In a pool robot one pinion design does two jobs: it drives a wheel from a motor, or a brush roller from a wheel. Measure outward from the pinion's inner end.

- Mesh: internal ring, 53 teeth, module 2, 20°, profile shifted outward by 0.3, axis 40 away, teeth from 18.4 to 32.9.
- Bearing: plastic bush, bore 19.2 at its outer face, narrowing to 18.9; from -0.1 to 17.7.
- Motor side: steel hexagon, 13 across flats, from 0.9 to 9.9, then a nose 7.5 across and 3.2 long. Screw with a 12 x 1 washer. The motor's shaft must carry no side load.
- Roller side: plastic hexagon, 13.2 across flats at its end, tapered 0.55° a side, 10.5 long, from -0.5 to 10. Same washer size.
- Torque 1.5 N m, peak 2 N m, at 110 rpm.
- Runs in pool water with sand, without grease.
- 180,000 a year.

At 2 N m the teeth see 2/0.013 = 154 N. Thirteen teeth follow from the 40 mm centre distance. I shift the profile by 0.3, since a 13-tooth gear is undercut below about 0.24. The face is 14 mm wide, and a tooth bends at about 17 MPa. Acetal takes that and runs wet without grease.

The shaft may carry no side load, so the pinion has its own 19 mm journal, 18 mm long, and takes only torque from the hexagon. The socket is 13.3 mm across flats at its floor and floats on the steel one, at an estimated 7 MPa. Its taper matches the roller's hexagon, which it fits closely.

A 3 mm web with an 8 mm hole closes the socket. The washer sits beyond it, at the bottom of a pocket that opens through the toothed end. The mould is gated in the middle of the web, so all teeth fill alike, and the hole is then drilled through the gate. The teeth's outer ends are pointed to find the ring.

The model, in build123d:

```python
"""Pinion. It runs on its own journal, and takes only torque from the hexagon in its socket: 7 MPa at 2 N m."""

import math
from build123d import *

CUT = Mode.SUBTRACT
SIDES = (-1, 1)  # left, right
DRAFT = 0.7  # degrees, on hidden moulded walls
LEAST_DRAFT = 0.55  # in holes and seats
WASHER = (12, 1)  # diameter and thickness, captive on the pinion's screw
MODULE = 2
PINION_TEETH = 13
SHIFT = 0.3
BACKLASH = 0.3
JOURNAL_D = 19
JOURNAL_L = 18
PINION_W = 14
PINION_WEB = 3
PINION_HOLE = 8
HEX = 13
HEX_L = 10
HEX_PLAY = 0.3


def shape(points, plane=Plane.XY):
    """A closed sketch on a plane."""
    flat = [Vector(*p[:2]) for p in points]
    stops = []
    for k, p in enumerate(points):
        here, how = flat[k], p[2] if len(p) > 2 else 0
        if how == "arc" or not how:
            stops.append((here, how))
            continue
        back, on = (flat[k - 1] - here).normalized(), (flat[(k + 1) % len(flat)] - here).normalized()
        half = math.acos(back.dot(on)) / 2
        stops += [(here + back * (how / math.tan(half)), 0), (here + (back + on).normalized() * (how / math.sin(half) - how), "arc"), (here + on * (how / math.tan(half)), 0)]
    edges = []
    for k, (here, how) in enumerate(stops):
        (ahead, next_how), behind = stops[(k + 1) % len(stops)], stops[k - 1][0]
        if how:
            edges.append(Edge.make_three_point_arc(behind, here, ahead))
        elif not next_how:
            edges.append(Edge.make_line(here, ahead))
    face = Face(Wire(edges))
    return (face if face.normal_at().Z > 0 else -face).moved(plane.location)


def inset(points, by):
    """The outline moved inward, or outward if by is negative."""
    flat = [Vector(*p[:2]) for p in points]
    turn = math.copysign(1, sum(a.cross(b).Z for a, b in zip(flat, flat[1:] + flat[:1])))
    moved = []
    for k, p in enumerate(points):
        come, go = (flat[k] - flat[k - 1]).normalized(), (flat[(k + 1) % len(flat)] - flat[k]).normalized()
        q = flat[k] + Vector(0, 0, turn).cross(come + go) * (by / (1 + come.dot(go)))
        rest = [how if how == "arc" else max(how - by * math.copysign(1, turn * come.cross(go).Z), 0.5) for how in p[2:] if how]
        moved.append((q.X, q.Y, *rest))
    return moved


def level(z):
    return Plane.XY.offset(z)


def drafted(points, plane, start, end, angle=DRAFT):
    """Two sketches for a loft that narrows from start to end; a negative angle widens it."""
    return [shape(points, plane(start)), shape(inset(points, abs(end - start) * math.tan(math.radians(angle))), plane(end))]


def turned(points):
    """Half a section about z, to revolve."""
    return shape(points, Plane.XZ)


def polar(r, degrees):
    return r * math.cos(math.radians(degrees)), r * math.sin(math.radians(degrees))


def gear(teeth, root, tip, thicker):
    """Involute teeth, the first on +x."""
    pitch = MODULE * teeth / 2
    base = pitch * math.cos(math.radians(20))
    roll = lambda r: math.sqrt(max((r / base) ** 2 - 1, 0)) - math.acos(min(base / r, 1))
    thick = MODULE * (math.pi / 2 + 2 * SHIFT * math.tan(math.radians(20))) + thicker
    half = lambda r: math.degrees(thick / 2 / pitch + roll(pitch) - roll(r))
    low = max(root, base)
    middle = (low + tip) / 2
    points = []
    for k in range(teeth):
        flank = [(root, half(low), ())] * (root < base) + [(low, half(low), ()), (middle, half(middle), ("arc",)), (tip, half(tip), ())]
        points += [(*polar(r, 360 * k / teeth + s * a), *how) for s in SIDES for r, a, how in flank[::-s]]
    return points


def hexagon(flats):
    return [polar(flats / math.sqrt(3), 30 + 60 * k) for k in range(6)]


root, tip = MODULE * (PINION_TEETH / 2 - 1.25 + SHIFT), MODULE * (PINION_TEETH / 2 + 0.95 + SHIFT)
top, seat, r, pocket = JOURNAL_L + PINION_W, HEX_L + PINION_WEB, JOURNAL_D / 2, WASHER[0] / 2 + 0.6
with BuildPart() as pinion:
    revolve(turned([(0, 0), (r - 0.5, 0), (r - 0.18, 0.5), (r, JOURNAL_L), (0, JOURNAL_L)]), Axis.Z)
    loft([shape(gear(PINION_TEETH, root - by, tip - by - 1.5 * point, -BACKLASH / 2 - 2 * by - point), level(z)) for z, by, point in ((JOURNAL_L, 0, 0), (top - 1, 0.14, 0), (top, 0.16, 0.9))], ruled=True)
    loft(drafted(hexagon(HEX + HEX_PLAY), level, HEX_L, 0, -LEAST_DRAFT), ruled=True, mode=CUT)
    revolve(turned([(0, 0), (HEX / 2 + 1.7, 0), (HEX / 2, 2), (0, 2)]), Axis.Z, mode=CUT)  # lead-in
    revolve(turned([(0, HEX_L), (PINION_HOLE / 2, HEX_L), (PINION_HOLE / 2, seat), (pocket, seat), (pocket + 0.1, JOURNAL_L + 2.5), (8, JOURNAL_L + 2.5), (8.2, top), (0, top)]), Axis.Z, mode=CUT)

result = pinion.part
```
